Two parallel rods carry the carriage of a sprue picker and form the beam of its overhanging frame. Design one rod.

- It stands between two aluminium plates whose inner faces are 471 mm apart. Seats of 20 mm diameter go 5 mm deep into the front plate and 16 mm into the rear one, which is the fixed end.
- From outside, each plate has an 11 mm hole on the rod's axis with a recess for a screw head. From the head's seat to the rod's end it is 6.5 mm in front, 9.5 mm behind.
- Two 20 mm ball bushings run on the rod, each pressing with up to 640 N.
- Load: 54 N a rod, and 170 N while the arm is being stopped, up to 371 mm from the rear plate. The gripper hangs 1046 mm below, so the rod's slope shows there.
- Oil mist and plastic dust.
- 800 a year.

Balls rolling on the rod under 640 N would mark soft steel, so it is hardened shafting, ground to 19.98 mm and chromed to resist wear in the dusty air.

Its length is 471 + 5 + 16 = 492 mm, which fills both seats. As a cantilever from the rear plate it sags 54 × 371³ / (3 × 206 000 × 7854) = 0.6 mm under its load. The slope there, 0.0023, moves the gripper by about 2.4 mm, which a gripping jaw can take. The stopping load makes 170 × 371 / 736 = 86 MPa at the rear plate, where the thread hollows the rod.

One M10 screw pulls each end into its seat. An M10 × 30 reaches 23.5 mm into the front end and 20.5 mm into the rear one, so both threads are 26 mm deep and one screw length serves. The ends are faced and chamfered by 0.5 mm, to enter the seats and the bushings without scraping them.

The model, in build123d:

```python
"""Guide rod."""

from build123d import *

Z = Vector(0, 0, 1)
ADD = Mode.ADD
CUT = Mode.SUBTRACT


def seats(out, points):
    """The places of screws, nuts or holes: each on its face, with Z along out."""
    return [Plane(origin=p, z_dir=out).location for p in points]


PITCH = {3: 0.5, 4: 0.7, 5: 0.8, 6: 1, 8: 1.25, 10: 1.5, 12: 1.75, 16: 2}
ROOT_X, END_X = (-107, -71), (-600, -578)
ROD_D = 20
ROD_SEATS = (5, 16)
ROD_X = (END_X[1] - ROD_SEATS[0], ROOT_X[0] + ROD_SEATS[1])


def outline(corners, plane=Plane.XY):
    """A sketch through corners (u, v), or (u, v, radius) where they are rounded."""
    clockwise = sum(a[0] * b[1] - a[1] * b[0] for a, b in zip(corners, [*corners[1:], corners[0]])) < 0
    with BuildSketch(plane) as sketch:
        Polygon(*[c[:2] for c in corners[::-1 if clockwise else 1]], align=None)
        for u, v, *radius in corners:
            if any(radius):
                fillet(sketch.vertices().sort_by_distance((u, v, 0))[0], radius[0])
    return sketch.sketch


def turned(rows, at=Location(), mode=ADD):
    """Rows (diameter, height) revolved about Z of a place."""
    plane = Plane(at * Plane.XZ.location)
    revolve(outline([(d / 2, *rest) for d, *rest in rows], plane), Axis(at.position, Plane(at).z_dir), mode=mode)


def peg(places, d, span, mode=ADD):
    """A cylinder on each place, over a span of its Z."""
    with Locations(*[at * Pos(0, 0, sum(span) / 2) for at in places]):
        Cylinder(d / 2, abs(span[1] - span[0]), mode=mode)


def drill(places, d, depth, start=0):
    peg(places, d, (-start - depth, -start), CUT)


def tap(places, m, depth, start=0, pitch=None):
    """A blind thread, with its pilot hole three pitches deeper."""
    pitch = pitch or PITCH[m]
    drill(places, m, depth, start)
    drill(places, round(m - pitch, 1), depth + 3 * pitch, start)


d, length = ROD_D - 0.02, ROD_X[1] - ROD_X[0]
with BuildPart() as rod:
    turned([(0, 0), (d - 1, 0), (d, 0.5), (d, length - 0.5), (d - 1, length), (0, length)])
    tap([*seats(-Z, [(0, 0, 0)]), Pos(0, 0, length)], 10, 26)

result = rod.part
```
